Between an underwater vehicle's steel frame and its foam float lies a deck, which spreads the float's weight. Two are needed a year.

From the vehicle's centre, in mm:

- The frame's top is an octagon, 1,060 across flats, with long sides of 600. Its rails are 40 wide. Two beams, 60 wide, cross it on the diagonals at the same level.
- The float stands on eight rubber pads, 120 square, centred over the beams at (±115, ±115) and (±315, ±315). It weighs 570 kg, doubled in a lift.
- M16 rods pass up at (±315, ±315), and a 50 mm column at the centre.
- A foam block, 230 x 380 x 110, hangs below, centred at x 355, and pushes up with 48 N.
- The space between frame and pads is 30 high.
- Air below must escape at launch.
- 45 °C on deck, 2 °C and 600 bar at depth.

HDPE is slightly lighter than sea water, so a 30 mm sheet fills the height and costs no buoyancy. It doesn't corrode, and it is routed in one piece to the frame's octagon.

Each pad brings 1.4 kN. Where it overlaps the beam below, about 8,400 mm², that is 0.2 MPa, so the sheet is squeezed rather than bent.

Cold and pressure shrink HDPE more than steel, by an estimated 0.8%, still to be tested. At the rods, 445 mm out, that is 3.6 mm. The rod holes are therefore slots, with 4.2 mm of play inward and outward. They point at the centre, so the deck stays centred as it shrinks.

Eight 10 mm holes at the rails' inner edges take straps round rail and deck, which give a little where screws would not. Four more take the foam block's straps. Four 90 mm holes let air out, and a 110 mm hole clears the column. The foam block covers 36% of the air hole at x 230; the other 4,070 mm² of it stays open. The edge is notched all round, 26 mm wide at 38 mm pitch.

The model, in FreeCAD:

```python
"""Top deck."""

from math import atan2, cos, degrees, radians, sin, sqrt

import FreeCAD as App
import Part
from FreeCAD import Vector

CLEAR = {3: 3.4, 4: 4.5, 5: 5.5, 6: 6.6, 8: 9, 10: 11, 12: 13.5, 16: 17.5}
Z = Vector(0, 0, 1)


def polar(radius, angle):
    return radius * cos(radians(angle)), radius * sin(radians(angle))


def ring(radius, count, start=0):
    return [polar(radius, start + 360 * k / count) for k in range(count)]


TUBE = 40
FRAME_FLAT, FRAME_SIDE = 530, 300  # half across the flats, half of a long side
FRAME_CORNER = (FRAME_FLAT + FRAME_SIDE) / sqrt(2)
INSIDE = FRAME_FLAT - TUBE
TIE_ROD_AT = 315
DECK_T = 30
PLATE_SLOT = 7  # the deck shrinks in the cold and under the sea's pressure, and slides on its rods in slots
DECK_HOLE, DECK_NOTCH, DECK_PITCH, STRAP_AT = 110, (26, 9, 8), 38, 133
TRIM_BLOCK, TRIM_X, TRIM_STRAP = (230, 380, 110), 355, 100  # foam under the deck, which pushes up
BAND_T = 1.5
TIE_HOLE = 10


def holes(points, d):
    return [Part.makeCylinder(d / 2, DECK_T, Vector(x, y, 0)) for x, y in points]


def radial_slots(points, d):
    """They point at the middle of the plate, and so keep it centred."""
    a, r = PLATE_SLOT / 2, d / 2
    outline = Part.Wire([
        Part.LineSegment(Vector(-a, -r, 0), Vector(a, -r, 0)).toShape(),
        Part.Arc(Vector(a, -r, 0), Vector(a + r, 0, 0), Vector(a, r, 0)).toShape(),
        Part.LineSegment(Vector(a, r, 0), Vector(-a, r, 0)).toShape(),
        Part.Arc(Vector(-a, r, 0), Vector(-a - r, 0, 0), Vector(-a, -r, 0)).toShape(),
    ])
    slot = Part.Face(outline).extrude(Vector(0, 0, DECK_T))
    return [slot.rotated(Vector(), Z, degrees(atan2(y, x))).translated(Vector(x, y, 0)) for x, y in points]


TIE_RODS = [(s * TIE_ROD_AT, t * TIE_ROD_AT) for s in (-1, 1) for t in (-1, 1)]

corners = [App.Rotation(Z, 90 * k).multVec(Vector(FRAME_FLAT, s * FRAME_SIDE, 0)) for k in range(4) for s in (-1, 1)]
deck = Part.Face(Part.makePolygon(corners + corners[:1])).extrude(Vector(0, 0, DECK_T))

width, depth, radius = DECK_NOTCH
notch = Part.makeBox(2 * depth, width, DECK_T, Vector(-depth, -width / 2, 0))
notch = notch.makeFillet(radius, [e for e in notch.Edges if e.BoundBox.ZLength > DECK_T / 2])

cutters = []
for reach, count, start in ((FRAME_FLAT, 15, 0), (FRAME_CORNER, 8, 45)):  # the toothed edge of a grating, on a plain sheet
    for k in range(4):
        for i in range(count):
            tooth_gap = notch.translated(Vector(reach, (i - (count - 1) / 2) * DECK_PITCH, 0))
            cutters.append(tooth_gap.rotated(Vector(), Z, start + 90 * k))
cutters += holes([(0, 0)], DECK_HOLE)
cutters += radial_slots(TIE_RODS, CLEAR[16])
for k in range(4):
    for hole in holes([(INSIDE - BAND_T / 2, s * STRAP_AT) for s in (-1, 1)], TIE_HOLE):
        cutters.append(hole.rotated(Vector(), Z, 90 * k))
cutters += holes([(TRIM_X + s * (TRIM_BLOCK[0] + BAND_T) / 2, t * TRIM_STRAP) for s in (-1, 1) for t in (-1, 1)], TIE_HOLE)
cutters += holes(ring(230, 4), 90)  # lets the air out at launch

result = deck.cut(cutters)
Part.show(result)
```
